Loose beads in a turning bowl must thread themselves onto this part, then slide down it to an outlet. The datum is the clamp line at the foot of a column, z up, in mm.

- Beads: about 3 across, up to 3 long, hole 1.0 or more.
- Five clamps hold the part on x = y = 0, at z = 27.5 to 134, at least two of them at any time. They grip 0.8 mm. Nothing else may hold it.
- Eyes, 4.5 mm wide: at (0, 0), z = 183 to 187, and at (2.1, −2.0), z = −163 to −159.
- Outlet: a tube with 3.4 mm bore at (11.3, 11.4), its mouth at z = −393.8. Beads must leave the part inside it.
- Bowl: centre (−52.8, 23.7), inner radius 38, floor at z = 173.5, turning clockwise seen from above. The way in is a hood 11 mm wide, facing the clamps. Its roof is at z = 239 over the bowl's rim and falls inward at 30°.
- Bead drag must not twist the part in its clamps.
- 600 a year.

At 0.8 mm the wire leaves 0.2 mm in the smallest hole. It is bent from 301 spring wire, so that it keeps its shape when touched.

Beads must pass every bend, so the radius is 8 mm. A 3 mm bead on that curve needs 3² / (8 × 8) = 0.14 mm of play, within the 0.2 mm available.

From the clamps the wire rises to about z = 236, slopes down under the hood, and drops to 5 mm above the bowl's floor. There it follows a 33 mm radius in short straights, clear of the wall by more than a bead, with its tip pointing against the bowl's turning.

Only friction holds the wire, so twist matters. The tip ends where the tangent of that circle runs through the clamp line. Drag on the tip then pulls at the clamps without turning the wire. Below the clamps, the wire cranks out to the outlet, and that offset keeps it from swinging round. It ends 0.5 mm inside the tube, so each bead comes free there. The wire is about 0.77 m long.

The part in build123d (millimetres):

```python
"""Wire B, in the column's frame: the clamp line stands at x = 24, y = 0, so each x is 24 more than in the brief; y and z are the same."""

import math
from build123d import *

BEAD_LONG = 3
LIFT_Z = 146
GUIDE_EYES = {"A": (-11.5, -1, 70.5), "B": (-5, -19, 90)}  # each eye's place on its finger's underside
COL_H = 152.5
WIRE_U, WIRE_D, WIRE_BEND, HOOK_R = 24, 0.8, 8, 33  # the bead wires, which the user threads in
PLATE_T = 9
BOWL_FLOOR = 10
CHANNELS = {
    "A": dict(face=(8.6, -16), turn=225, z=403.5, bowl=(-25.4, -20.4), linkage=255, side=-1, hopper=138, hood=(90, 19.5, 13.5, 22), inlet=(180, 68, 22, 58.5), hook=(18, 0),
              sensor=(-1, 37, 10), belt=134, feeder=2),
    "B": dict(face=(-36, 19), turn=135, z=399, bowl=(-28.8, 23.7), linkage=-3.4, side=1, hopper=-88, hood=(0, -16, 18.5, 30), inlet=(178, 82, 49, 48), hook=(44, 22, 0),
              sensor=(1, 35.5, 3), belt=92, feeder=1),
}
TRACK_Q = 16
TRACK_FLOOR = 2
NEEDLE, REACH, DROP_P = (-47.5, -22), 74.5, 48  # both tracks aim at one needle, at (x, y) and at p; a bead leaves its wire at DROP_P
TUBE_Z = TRACK_FLOOR + BEAD_LONG + 0.2
FEEDERS = {
    1: dict(hand=-1, turn=180, shaft_z=59, motor=(0, 90.5), flange=21, disc=(18.7, -1), floor=11, bearings=(0, 5), top=114,
            top_screws=[(-7, 8), (7, 8)], top_dowels=[(-13, 8), (13, 8)], cover_screws=[(-17, 50), (15, 50)], shaft_end=(-2, 1)),
    2: dict(hand=1, turn=225, shaft_z=53, motor=(-39.5, 42.5), flange=10, disc=(0.2, 1), floor=7.9, bearings=(8.9, 16), top=74.5,
            top_screws=[(-49.8, 7.5), (-42.8, 3)], top_dowels=[(-58, 6.5), (-41.3, 7.7)], cover_screws=[(-26, 31.9), (-15.5, 64)], shaft_end=(33.5, -1)),
}


def polar(radius, angle, about=(0, 0)):
    return about[0] + radius * math.cos(math.radians(angle)), about[1] + radius * math.sin(math.radians(angle))


def turned(point, angle, about=(0, 0)):
    """A point of a frame that stands at about, turned by angle."""
    return polar(point[1], angle + 90, polar(point[0], angle, about))


def bearing_of(a, b):
    return math.degrees(math.atan2(b[1] - a[1], b[0] - a[0]))


def diagonal(a, b):
    """(x, y) of a point a toward (-x, +y) and b toward (-x, -y)."""
    return turned((a, b), 135)


def feeder_origin(n):
    return turned((-REACH, -FEEDERS[n]["hand"] * TRACK_Q), FEEDERS[n]["turn"], NEEDLE)


def feeder_plan(n, p, q):
    return turned((p, FEEDERS[n]["hand"] * q), FEEDERS[n]["turn"], feeder_origin(n))


def disc(centre, d):
    with BuildSketch() as sketch:
        with Locations(centre):
            Circle(d / 2)
    return sketch.sketch


def wire_corners(key):
    """From the bead tube up through the clamps, over into the bowl and round its wall; in the column's frame.

    The crank at its foot keeps the wire from turning, and the hook ends where the beads' drag points at the clamps, so that it doesn't twist it."""
    c = CHANNELS[key]
    deck, origin, (aim, high, run, turn_down) = COL_H + PLATE_T, diagonal(*c["face"]), c["inlet"]
    local = lambda x, y, z: (*turned((x - origin[0], y - origin[1]), -c["turn"]), z - c["z"])
    foot, (x, y, z) = feeder_plan(c["feeder"], DROP_P, TRACK_Q), GUIDE_EYES[key]
    low = [local(*foot, TUBE_Z + 0.5), local(*foot, 40), local(x, y, LIFT_Z + z - 8), (WIRE_U, 0, 0)]
    down = polar(run, aim, (WIRE_U, 0))
    tip = bearing_of(c["bowl"], (WIRE_U, 0)) + math.degrees(math.acos(HOOK_R / math.dist(c["bowl"], (WIRE_U, 0))))
    hook = [(*polar(HOOK_R, tip - a, c["bowl"]), deck + BOWL_FLOOR + 7) for a in c["hook"]]
    return [*low, (WIRE_U, 0, deck + high), (*down, deck + turn_down), (*down, deck + BOWL_FLOOR + 7), *hook]


key = "B"

with BuildPart() as part:
    with BuildLine() as path:
        corners = [Vector(c) for c in wire_corners(key)]
        at = corners[0]
        for a, b, c in zip(corners, corners[1:], corners[2:]):
            before, after = (b - a).normalized(), (c - b).normalized()
            back = WIRE_BEND * math.tan(math.radians(before.get_angle(after) / 2))
            Line(at, b - before * back)
            at = b + after * back
            TangentArc(b - before * back, at, tangent=before)
        Line(at, corners[-1])
    sweep(Plane(corners[0]) * disc((0, 0), WIRE_D), path.wire())

result = part.part
```
